Needed: the middle support wheel of a crawler's rubber track, 60 a year. Datum is the wheel's axis and its inner face, at 0.

The track is 65 mm wide, centred at 45 mm, and its inner face runs 86 mm from the axis. It has a middle row of lugs, 22 mm wide and 11.5 mm high, and the wheel must keep it from wandering. Two 6204 bearings (47 mm outside, 14 mm wide) sit at 0 to 14 and 62 to 76 mm, each in a tolerance ring 49 mm outside and 12 mm wide. A 33 mm washer and a screw head stand outside the second bearing, up to 90.3 mm.

Load is up to 1,140 N across the axle, with 680 N of thrust either way at the tread. In the narrowest pipe the wall passes 97 mm from the axis at 90 mm and 103.8 mm at 79.5 mm; keep 6 mm off it, as the rubber gives. Wet, gritty.

I turn this wheel from cast nylon: it doesn't rust, runs quietly against rubber, and 60 a year don't pay for a mould.

It is a 90 mm wide spool with a 172 mm tread. Flanges 10 mm high and 67 mm apart guide the 65 mm track. The lugs run in a groove 24 mm wide and 30 mm deep, which leaves 18.5 mm under them for grit. A square flange would nearly touch the pipe, so its outside is bevelled 8.5 by 10.5 mm, which keeps it over 6 mm away. Both flanges are alike.

The bearing seats are bored to 48.92 mm, a light squeeze on the tolerance rings, which keep their grip as nylon swells. Each seat is 0.4 mm deeper than its bearing, so the nylon never clamps the rings sideways; thrust toward the hull lands on the inner bearing, and thrust outward on the outer one. A 70 mm dish, 14 mm deep, takes in washer and screw head, all but the head's last 0.3 mm.

CAD program (FreeCAD, mm):

```python
"""Road wheel."""

import math
import FreeCAD as App
import Part
from FreeCAD import Vector

LEAD = 0.5  # lead-in chamfer of bores and shaft ends
ROAD_D = 192
WHEEL_W = 90
RIM_H, RIM_W, RIM_R = 10, 11.5, 2
BEVEL_H, BEVEL_W = 8.5, 10.5  # the flanges' bevel keeps them off the wall in narrow pipes
GROOVE_W, GROOVE_H = 24, 30  # the groove's depth
HALF_W = (WHEEL_W - GROOVE_W) / 2
DISH_D, DISH_H, DISH_STEP = 70, 14, 1.5
WHEEL_BORE, WHEEL_FLOAT = 41, 0.8
B6204 = (20, 47, 14)
SLEEVE_EDGE = 0.3
WHEEL_RING = (47, 49, 12)
RING_PRESS = 0.08


def segments(points):
    """A run of (start, end, middle of the arc or None). A third number on a point is a chamfer; with "R", a radius."""
    run = []
    for k, p in enumerate(points):
        here = Vector(p[0], 0, p[1])
        if len(p) == 2:
            run.append((here, None))
            continue
        back, on = ((Vector(q[0], 0, q[1]) - here).normalize() for q in (points[k - 1], points[(k + 1) % len(points)]))
        half = back.getAngle(on) / 2
        reach = p[2] / math.tan(half) if len(p) == 4 else p[2]
        middle = here + (back + on).normalize() * (p[2] / math.sin(half) - p[2]) if len(p) == 4 else None
        run += [(here + back * reach, None), (here + on * reach, middle)]
    pairs = zip(run, run[1:] + run[:1])
    return [(a, b, middle) for (a, _), (b, middle) in pairs if (b - a).Length > 1e-6]


def half_section(points):
    """The face inside such points, for a turned piece: radius and height."""
    edges = [Part.Arc(a, m, b).toShape() if m is not None else Part.LineSegment(a, b).toShape() for a, b, m in segments(points)]
    return Part.Face(Part.Wire(edges))


def rim_contour(d):
    """A wheel from its face over the flange and the tread to the groove."""
    r = d / 2
    return [(r - BEVEL_H, 0, RIM_R, "R"), (r, BEVEL_W), (r, RIM_W, SLEEVE_EDGE), (r - RIM_H, RIM_W, 1, "R"), (r - RIM_H, HALF_W, 1)]


def dish_contour(d, h):
    """A stepped dish in a wheel's face, from its mouth to its floor."""
    return [(d / 2, 0, 1), (d / 2, h / 2), (d / 2 - DISH_STEP, h / 2), (d / 2 - DISH_STEP, h, 1, "R")]


def turned_over(points, height=WHEEL_W):
    return [(r, height - z, *corner) for r, z, *corner in points]


SEAT_DEPTH = B6204[2] + WHEEL_FLOAT / 2
SEAT_R = (WHEEL_RING[1] - RING_PRESS) / 2
INNER_SEAT = [(SEAT_R, 0, 1), (SEAT_R, SEAT_DEPTH), (WHEEL_BORE / 2, SEAT_DEPTH, LEAD)]
OUTER_SEAT = turned_over(dish_contour(DISH_D, DISH_H)) + turned_over(INNER_SEAT, WHEEL_W - DISH_H)
d = ROAD_D

half = rim_contour(d) + [(d / 2 - RIM_H - GROOVE_H, HALF_W)]
profile = half_section(half + turned_over(half[::-1]) + OUTER_SEAT + INNER_SEAT[::-1])
spool = profile.revolve(Vector(0, 0, 0), Vector(0, 0, 1), 360)

result = spool
Part.show(result)
```
